A small toy gearbox turns its drive through a right angle at this gear, which runs at up to about 2,700 rpm. Heights start at the post and pad that it rests on. It spins on a 2 mm steel pin, and a stop stands above it at 5.15 mm. The motor's acetal pinion has 8 teeth of module 0.5, profile shift 0.3; its axis crosses the pin at right angles at 4.0 mm, and its teeth span radii 3.9 to 9.4 mm. The next wheel is acetal too: 32 teeth of module 0.5, shift -0.3, 10.5 mm away, from 2.9 to 4.7 mm high. The reductions are to be 3.5 and 3.2 to 1. A clutch downstream limits this gear to about 2.4 N mm. It runs greased in a closed case, and 120,000 are needed a year.

Both neighbours are acetal, so I choose PA6, which runs quietly and wears little against it. The ratios ask for 28 crown teeth and a 10-tooth pinion, moulded in one piece. At 2.4 N mm the pinion's teeth carry only 1 N, so geometry decides the sizes, not strength.

The crown teeth span radii 6.8 to 8.0 mm. Inside 6.6 mm the motor pinion's involute has no flank left to roll on, and at 8.0 mm the tips have already narrowed to 0.25 mm. They end at 2.3 mm, 0.6 mm below the next wheel, which passes over them. The disc under them is 1.2 mm thick and 16.3 mm across.

The 10-tooth pinion has a shift of 0.3 against undercut and reaches up to 5.0 mm, which leaves 0.15 mm of float. The bore is 2.15 mm. All teeth face one way, so one mould half forms them together with the bore, and they stay concentric.

The model, in FreeCAD:

```python
"""Crown gear. z = 0 is the height of the motor pinion's axis, 4.0 mm above the post and pad."""

import math
import FreeCAD as App
import Part
from FreeCAD import Vector

MODULE = 0.5
SHIFT = 0.3
BACKLASH = 0.05
MOTOR_TEETH = 8
CROWN_TEETH = 28
PINION_TEETH = 10
CROWN_Z = (-4.0, -2.8, 1.0)
CROWN_TIP = -1.7
CROWN_RADII = (6.8, 8.0)
GEAR_BORE = 2.15


def polar(centre, r, angle):
    return centre[0] + r * math.cos(math.radians(angle)), centre[1] + r * math.sin(math.radians(angle))


def tooth_angle(module, teeth, shift, r):
    """Half the angle that an involute tooth of 20 degrees fills at radius r."""
    pressure, pitch = math.radians(20), module * teeth / 2
    at = math.acos(min(pitch * math.cos(pressure) / r, 1))
    return (module * (math.pi / 2 + 2 * shift * math.tan(pressure)) - BACKLASH) / (2 * pitch) + math.tan(pressure) - pressure - math.tan(at) + at


def spur(module, teeth, shift, z0, z1, phase=0.0):
    pitch = module * teeth / 2
    root, tip = pitch + module * (shift - 1.25), pitch + module * (shift + 0.95)
    base = max(pitch * math.cos(math.radians(20)), root + 0.25 * module)
    flank = [(r, math.degrees(tooth_angle(module, teeth, shift, r))) for r in (root, base, (base + tip) / 2, tip)]
    sides = [[Vector(*polar((0, 0), r, 360 * (k + phase) / teeth + way * angle), z0) for r, angle in flank[::-way]] for k in range(teeth) for way in (-1, 1)]
    edges = []
    for a, b in zip(sides, sides[1:] + sides[:1]):
        curve = Part.BSplineCurve()
        curve.interpolate(a)
        edges += [curve.toShape(), Part.LineSegment(a[-1], b[0]).toShape()]
    return Part.Face(Part.Wire(edges)).extrude(Vector(0, 0, z1 - z0))


def gear_bore(d=GEAR_BORE):
    return Part.makeCylinder(d / 2, 30, Vector(0, 0, -10))


def crown_section(r):
    """A crown tooth at radius r: the rack that rolls on the motor's pinion there."""
    rolling = r * MOTOR_TEETH / CROWN_TEETH
    slope = math.tan(math.acos(MODULE * MOTOR_TEETH / 2 * math.cos(math.radians(20)) / rolling))
    half = rolling * (math.pi / MOTOR_TEETH - tooth_angle(MODULE, MOTOR_TEETH, SHIFT, rolling)) - BACKLASH
    root, tip = min(half + (-CROWN_Z[1] - rolling) * slope, 0.66), half + (-CROWN_TIP - rolling) * slope
    points = [Vector(r, -root, CROWN_Z[1]), Vector(r, root, CROWN_Z[1]), Vector(r, tip, CROWN_TIP), Vector(r, -tip, CROWN_TIP)]
    return Part.makePolygon(points + points[:1])


low, top, end = CROWN_Z
tooth = Part.makeLoft([crown_section(r) for r in CROWN_RADII], True, True)
gear = Part.makeCylinder(CROWN_RADII[1] + 0.15, top - low, Vector(0, 0, low))
teeth = [tooth.rotated(Vector(0, 0, 0), Vector(0, 0, 1), 360 * k / CROWN_TEETH) for k in range(CROWN_TEETH)]
gear = gear.multiFuse(teeth + [spur(MODULE, PINION_TEETH, SHIFT, top, end, 0.5)])
gear = gear.cut(gear_bore())

result = gear
Part.show(result)
```
